One side of the detector head on our C-arm is a large plain surface, and the industrial designer wants a raised, softly rounded shape on it. It hides nothing and carries nothing.

The surface is flat, upright and 159 mm from the head's middle plane. Positions on it are from the isocentre: back from the beam, then up. The shape has to stay behind an upright joint at 200 mm back, and inside the edge of the C, a circle of 900 mm radius about the isocentre. Below, the surface ends in a rounded notch of 66 mm radius, whose top is at 470 mm back and 740 mm up. The notch's edge is rounded to 10 mm, so the flat ends 10 mm short of it.

People brush past it and it is disinfected daily. The surface behind must not be drilled. Quantity: 300 a year.

Since the space is a band under the C's curved edge, the shape is a long one, 250 × 68 mm with ends rounded to 33 mm. Its centre sits 320 mm back and 795 mm up and it slopes down 21° toward the back, nearly parallel to the C's edge there.

It stands 38 mm proud. The top edge is rounded to 28 mm, which leaves only a narrow flat along the crest, so a sleeve or a cloth slides over it.

I make it from ABS sheet, pressure-formed in a hollow tool. The tool's face then shapes the visible side, and 300 a year does not call for an injection mould. The wall is 3 mm and the sides have 1.5° of draft for release. The rim is trimmed flat, and glue fixes it to the surface, so neither part needs a hole.

CAD program (CadQuery, mm):

```python
"""Head blister. The origin is its centre on the head's surface, 320 back and 795 up from the isocentre: x runs along it, down toward the back, y up toward the C's edge, and z out of the surface. The rim starts 0.1 off the surface."""

import math
import cadquery as cq

THIN_WALL, DRAFT = 3, 1.5
RIM_GAP = 0.1


def cos(angle): return math.cos(math.radians(angle))


def tan(angle): return math.tan(math.radians(angle))


def pillow(length, width, r, height, edge, wall=0):
    """A drafted extrusion with a rounded top edge; with a wall, the room inside it, which reaches 2 past the rim."""
    past = 2 if wall else 0
    depth = wall / cos(DRAFT) - past * tan(DRAFT)
    sketch = cq.Sketch().rect(length - 2 * depth, width - 2 * depth).vertices().fillet(r - depth)
    return (
        cq.Workplane("XY", origin=(0, 0, RIM_GAP - past))
        .placeSketch(sketch)
        .extrude(height - wall + past, taper=DRAFT)
        .faces(">Z")
        .edges()
        .fillet(edge - wall)
    )


skin = pillow(250, 68, 33, 38, 28)
room = pillow(250, 68, 33, 38, 28, THIN_WALL)

result = skin.cut(room)
```
